Six supplies feed 83 A each into this rigid bar, which passes all 500 A to a flexible link. Keep full sections near 5 A/mm².

Datum: the connector's axis, at the front face of the ground springs on its flange; x to the right, y rearward, z up.
- Supply terminals: M5, at x = -147 and every 76 mm after, y = 115.
- Link: its upright rear face is at y = 75.3, from x = -53 to -15 and z = -16 to 16. M4 screws at x = -46.5 and -29.5, z = -2, and at x = -38, z = -10.
- Return bar, of opposite polarity: top at z = 11.3, from y = 86 to 106. It bulges back to y = 111 between x = -20 and -7. Its terminals, at x = -165.5 and every 76 mm after, must stay reachable from above.
- Spacers 1 mm thick lie on it at x = -38 and x = 186, y = 96. Allow 0.3 mm more for insulation.

We need 20,000 a year.

The current has to cross the return bar and then drop to an upright joint. One copper blank does both without an extra joint.

The branch carries everything: 30 x 3.42 mm gives 4.9 A/mm². It leaves between the second and third terminals, so the longer arm carries four supplies, 333 A, and 20 mm of width gives the same density.

The branch passes over the first spacer with 1.3 mm between metal faces, then bends down at an inside radius of 3.5 into a tab behind the link. A 34 mm wing rests on the second spacer and supports the long arm. At the return bar's bulge this bar steps back 5 mm and keeps its full width.

The blank is pierced, cut and bent. The 4.5 mm tab holes are drilled after bending, so the bend's tolerance doesn't move them. Nickel plating covers the joints and epoxy the rest.

CAD program (FreeCAD, mm):

```python
"""Plus bar."""

import FreeCAD as App
import Part
from FreeCAD import Vector

PLUS, RETURN = -1, 1  # the side of each pole
LINK_T = 6.8
LINK_H = 32
LINK_END_R = 2.5
LINK_Y = 68.5
LINK_END = {PLUS: 53, RETURN: 45.5}
BOLT_HOLE = 4.5
TAB_BOLTS = [(-8.5, -2), (8.5, -2), (0, -10)]  # x from the middle of the branch, z
BAR_T, BAR_W, BAR_R, CORNER_R = 3.42, 20, 3.5, 3
SPACER_T = 1
BAR_GAP = SPACER_T + 0.3  # with room for both coats
BRANCH_W = 30  # the branch ends in a tab, bent down behind its link
PADS, PAD_PITCH, PAD_HOLE, PAD_EDGE, BAR_END = 6, 76, 5.3, 7.5, 7
FIRST_PAD = {PLUS: -147, RETURN: -165.5}
BAR_Y = {PLUS: 107.5, RETURN: 86}  # front edges
BAR_TOP = {PLUS: LINK_H / 2, RETURN: LINK_H / 2 - BAR_T - BAR_GAP}
DETOUR, DETOUR_FLAT, DETOUR_RAMP = 5, 14, 8  # the return bar widens at its third pad, and the plus bar steps back round it at its full width
DETOUR_X = FIRST_PAD[RETURN] + 2 * PAD_PITCH
WING_X, WING_W = 186, 34  # lies over the return bar


def branch_x(side):
    return side * (LINK_END[side] - BRANCH_W / 2)


def tab_bolts(side):
    return [(branch_x(side) + x, z) for x, z in TAB_BOLTS]


def pad_holes(side):
    y = BAR_Y[side] + (PAD_EDGE if side == PLUS else BAR_W - PAD_EDGE)
    return [(FIRST_PAD[side] + k * PAD_PITCH, y + DETOUR * (side == RETURN and k == 2)) for k in range(PADS)]


def bar_outline(side, branch_end):
    """A bar from above, with its branch running out to that y: x, y and corner radius."""
    x0, x1 = FIRST_PAD[side] - BAR_END, FIRST_PAD[side] + (PADS - 1) * PAD_PITCH + BAR_END
    front, rear = BAR_Y[side], BAR_Y[side] + BAR_W
    left, right = branch_x(side) - BRANCH_W / 2, branch_x(side) + BRANCH_W / 2
    a, b, r = DETOUR_X - DETOUR_FLAT / 2, DETOUR_X + DETOUR_FLAT / 2, CORNER_R
    points = [(x0, front, r), (left, front, r / 2), (left, branch_end, 0), (right, branch_end, 0)]
    if side == PLUS:
        w0, w1, tip = WING_X - WING_W / 2, WING_X + WING_W / 2, BAR_Y[RETURN]
        points += [(right, front + DETOUR, 2 * r), (b - r, front + DETOUR, r), (b + r, front, r)]
        points += [(w0, front, r / 2), (w0, tip, r), (w1, tip, r), (w1, front, r / 2)]
        a, b = a - DETOUR, b + DETOUR
    else:
        points += [(right, front, r / 2)]
    detour = [(b + DETOUR_RAMP, rear), (b, rear + DETOUR), (a, rear + DETOUR), (a - DETOUR_RAMP, rear)]
    return [*points, (x1, front, r), (x1, rear, r), *((x, y, 2 * r) for x, y in detour), (x0, rear, r)]


side = PLUS

branch_end = BAR_Y[RETURN] - 2
tab_front, tab_rear = LINK_Y + LINK_T, LINK_Y + LINK_T + BAR_T
top, under = BAR_TOP[side], BAR_TOP[side] - BAR_T

# the branch and its tab
left = branch_x(side) - BRANCH_W / 2
bend = Vector(left, tab_rear + BAR_R, under - BAR_R)
diagonal = Vector(0, -1, 1).normalize()
p1 = Vector(left, branch_end, top)
p2 = Vector(left, tab_rear + BAR_R, top)
p3 = Vector(left, tab_front, under - BAR_R)
p4 = Vector(left, tab_front, -LINK_H / 2)
p5 = Vector(left, tab_rear, -LINK_H / 2)
p6 = Vector(left, tab_rear, under - BAR_R)
p7 = Vector(left, tab_rear + BAR_R, under)
p8 = Vector(left, branch_end, under)
profile = [
    Part.LineSegment(p1, p2),
    Part.Arc(p2, bend + diagonal * (BAR_R + BAR_T), p3),
    Part.LineSegment(p3, p4),
    Part.LineSegment(p4, p5),
    Part.LineSegment(p5, p6),
    Part.Arc(p6, bend + diagonal * BAR_R, p7),
    Part.LineSegment(p7, p8),
    Part.LineSegment(p8, p1),
]
branch = Part.Face(Part.Wire([c.toShape() for c in profile])).extrude(Vector(BRANCH_W, 0, 0))
tab_corners = [
    e for e in branch.Edges
    if e.BoundBox.ZMax < -LINK_H / 2 + 0.01 and e.BoundBox.XLength < 0.01
]
branch = branch.makeFillet(LINK_END_R, tab_corners)
for x, z in tab_bolts(side):
    branch = branch.cut(Part.makeCylinder(BOLT_HOLE / 2, 2 * BAR_T, Vector(x, tab_front, z), Vector(0, 1, 0)))

# the bar from above
outline = bar_outline(side, branch_end)
corners = [Vector(x, y, under) for x, y, r in outline]
bar = Part.Face(Part.makePolygon([*corners, corners[0]])).extrude(Vector(0, 0, BAR_T))
for x, y, r in outline:
    if r:
        middle = Vector(x, y, under + BAR_T / 2)
        corner = min(bar.Edges, key=lambda e: e.CenterOfMass.distanceToPoint(middle))
        bar = bar.makeFillet(r, [corner])
for x, y in pad_holes(side):
    bar = bar.cut(Part.makeCylinder(PAD_HOLE / 2, BAR_T + 2, Vector(x, y, under - 1)))

result = bar.fuse(branch).removeSplitter()
Part.show(result)
```
